A small servo motor in a robot's arm stands on this plate, shaft down, and is shifted to tension its belt. Origin: motor axis at its working place, x toward the belt's other pulley.

Four posts with M4 threads carry the plate at x ±16, y ±41. The motor has a 40 mm square flange, 5 thick, a Ø30 pilot 3 high, and two clearance holes for M4 on a Ø46 circle at 45° and 225°. It weighs 0.63 kg. The plate must move 8 mm toward the other pulley, so that the belt slips over its flange, and 2 mm away from it to tighten. A fitter pulls it with a spring gauge. Other posts, 12 mm thick, have their centres 49 mm behind the axis and 51 ahead, also near y ±41.

The belt pulls 105 N at peak, reversing. Indoors. Yearly need: 400.

It is a flat part with slots and needs threads for the motor, since nuts could not be reached from below. In 5 mm steel an M4 thread has seven turns, so I laser-cut it from S235, tap two holes and zinc-plate it.

The plate is 56 × 94 with R3 corners, from 31 behind the axis to 25 ahead. Over its whole travel it reaches from −33 to +33 and stays clear of the neighbouring posts.

Four slots, 4.5 wide and 10 between centres, are offset so that the plate can go 8 mm forward and 2 back from the working place. The pilot hole is Ø30.5. Belt tension sets the motor's place, so a close fit would gain nothing, and the 3 mm pilot sinks fully into the plate.

Between the slots on each side a Ø5 eye takes the gauge's hook. With both eyes on the slots' line, the plate can be pulled evenly.

The part in CadQuery (millimetres):

```python
"""J4 motor plate."""

import cadquery as cq


def pairs(xs, y):
    """Points on both sides of the x axis."""
    return [(x, side * y) for x in xs for side in (-1, 1)]


CLEAR = {3: 3.4, 4: 4.5, 5: 5.5, 6: 6.6, 8: 9}
J4_MOTOR = dict(pilot=30, bolt_circle=46, m=4)
POST_Y = 41
TAKE_UP, SLACK = 2, 8  # a drive slides so far out to tension its belt, and a motor so far in that the belt passes its pulley's flange
MOTOR_PLATE_T, MOTOR_PLATE_W, PILOT_PLAY, PULL_HOLE = 5, 94, 0.5, 5
J4_POSTS = pairs((-16, 16), POST_Y)
J4_PLATE_X = (-31, 25)


def shifted(points, dx, dy=0.0):
    return [(x + dx, y + dy) for x, y in points]


motor = J4_MOTOR
ends = J4_PLATE_X
posts = J4_POSTS

# A sliding plate, with an eye for the tension gauge between each two slots.
plate = (
    cq.Workplane("XY")
    .center(sum(ends) / 2, 0)
    .rect(ends[1] - ends[0], MOTOR_PLATE_W)
    .extrude(MOTOR_PLATE_T)
    .edges("|Z")
    .fillet(3)
    .faces(">Z")
    .workplane(origin=(0, 0, 0))
    .hole(motor["pilot"] + PILOT_PLAY)
    # Tensioning slots for the M4 screws of a piece that slides toward +x to slacken its belt.
    .pushPoints(shifted(posts, (TAKE_UP - SLACK) / 2))
    .slot2D(TAKE_UP + SLACK + CLEAR[4], CLEAR[4])
    .cutThruAll()
    .pushPoints(pairs(((posts[0][0] + posts[-1][0] + TAKE_UP - SLACK) / 2,), POST_Y))
    .hole(PULL_HOLE)
    .polarArray(motor["bolt_circle"] / 2, 45, 360, 2)
    .hole(motor["m"])
)

result = plate
```
